- The top cover of an outdoor rover, in rain and sun; 60 a year.
- Origin at the frame's middle, x right, y to the rear, in mm.
- Body panels below have their outer faces at x = ±282 and y = ±327. A foam gasket lies on them.
- The cover rests on 2 mm spacers over the rails, with M6 screws at (±265, ±220).
- An electronics box is bolted through it into the rails: M6 at (±140, −110) and (±140, 90). So is a mast foot: M6 at (±38, 225).
- The cover itself carries a 0.6 kg loudspeaker: M4 at (−123, −196) and (−3, −196), with an M12 outlet at (−63, −182).
- M12 bulkhead sockets: (14, −268), (40, −268), (10, 268).
- Wiring passes a grommet for a 62 mm hole at (5, 5).
- Shock: three times weight.

Most of what stands on this cover is bolted through to the rails. The sheet itself keeps rain out and holds the sockets and the loudspeaker, 0.6 × 9.81 × 3 = 18 N at the worst. A flat 2 mm sheet of 5052-H32, laser-cut and powder-coated, does that without folds or welds.

At 564 × 654 mm it reaches the outer faces of all four panels, so the seams and the gasket are covered from above. The corners have a 2 mm radius.

All M6 holes are 6.6 mm, which leaves play between sheet and rails. The loudspeaker's holes are 4.5 mm. The four M12 places are 12.2 mm, close enough for a socket's flange to seal around them.

One 62 mm hole takes the whole harness. It is the only large opening, and the electronics box covers it.

The part in CadQuery (millimetres):

```python
"""Deck."""

import cadquery as cq

SIDES = (-1, 1)
CORNERS = [(-1, -1), (1, -1), (-1, 1), (1, 1)]
CLEAR = {3: 3.4, 4: 4.5, 5: 5.5, 6: 6.6, 8: 9}  # ISO 273 medium
BAR = 30
POST_X = 265
POST_Y = 310
BEARER_Y = 225
FRAME_X = POST_X + BAR / 2
FRAME_Y = POST_Y + BAR / 2
SHEET = 2
SHEET_R = 2
DECK_SCREWS = [(sx * POST_X, sy * 220) for sx, sy in CORNERS]
BOX_Y = -10
BOX_BOLT_X, BOX_BOLT_Y = 140, 100
BOX_BOLTS = [(sx * BOX_BOLT_X, sy * BOX_BOLT_Y) for sx, sy in CORNERS]
WAY_AT = (5, 15)
WAY_D = 62
SPEAKER_AT = (-63, -196)
SPEAKER_SCREWS = [(s * 60, 0) for s in SIDES]
SPEAKER_LEAD = (0, 14)
COAX_SOCKETS, SENSOR_SOCKET = [(14, -268), (10, 268)], (40, -268)  # in the deck
FOOT_SCREW_X = 38


def shifted(points, by):
    return [(x + by[0], y + by[1]) for x, y in points]


FOOT_SCREWS = [(s * FOOT_SCREW_X, BEARER_Y) for s in SIDES]

deck = (
    cq.Workplane("XY")
    .rect(2 * (FRAME_X + SHEET), 2 * (FRAME_Y + SHEET))
    .extrude(SHEET)
    .edges("|Z")
    .fillet(SHEET_R)
    .faces(">Z")
    .workplane(origin=(0, 0, SHEET))
    .pushPoints([*DECK_SCREWS, *FOOT_SCREWS, *shifted(BOX_BOLTS, (0, BOX_Y))])
    .hole(CLEAR[6])
    .pushPoints(shifted(SPEAKER_SCREWS, SPEAKER_AT))
    .hole(CLEAR[4])
    .pushPoints([*COAX_SOCKETS, SENSOR_SOCKET, *shifted([SPEAKER_LEAD], SPEAKER_AT)])
    .hole(12.2)
    .pushPoints(shifted([WAY_AT], (0, BOX_Y)))
    .hole(WAY_D)
)

result = deck
```
